Students calibrate an immersion scanner on this ASTM E127 reference block, which must return a clean echo from a 2 mm flat-bottomed hole after 31.8 mm of metal travel. It stands in fresh water on a level step 51 mm wide and 44.2 mm high, and its top must be level with its neighbours' at 95 mm. The hole is drilled from below and closed against water by a plug 6 mm across and 4 long, which must not keep the block from standing flat. It carries only its own weight; ten are made a year.

The height follows from the step: 95 - 44.2 = 50.8 mm. With 31.8 mm of metal travel, that leaves a hole 19 mm deep.

The block is 7075-T6, turned to the standard's 50.8 mm diameter, which leaves 0.2 mm on the 51 mm step. Turning and facing on one axis keeps the top parallel to the hole's flat end, so the echo returns straight to the probe.

The hole must stay full of air, because water in it would weaken the echo. Its mouth is therefore bored to 6 mm, 4.5 mm deep, for the 4 mm plug. The plug ends 0.5 mm inside and the block stands on its own face. The bore also shortens the 2 mm drilling to 14.5 mm.

The rims have 0.5 mm chamfers, and anodising protects the alloy in water.

CAD program (CadQuery, mm):

```python
"""Block 0125."""

import cadquery as cq

EDGE = 0.5  # chamfer of turned edges
BLOCK_D = 50.8
BLOCK_L = (25.4, 38.1, 50.8, 63.5)
FLAT_HOLE_D, FLAT_HOLE_L = 2, 19  # No. 5 flat-bottom hole
BLOCK_PLUG_D = 6
BLOCK_PLUG_L = 4
BLOCK_PLUG_SUNK = 0.5
length = BLOCK_L[2]

flat_hole = cq.Workplane("XY").circle(FLAT_HOLE_D / 2).extrude(FLAT_HOLE_L)
plug_hole = cq.Workplane("XY").circle(BLOCK_PLUG_D / 2).extrude(BLOCK_PLUG_SUNK + BLOCK_PLUG_L)

block = (
    cq.Workplane("XY")
    .circle(BLOCK_D / 2)
    .extrude(length)
    .edges("%CIRCLE")
    .chamfer(EDGE)
    .cut(flat_hole)
    .cut(plug_hole)
)

result = block
```
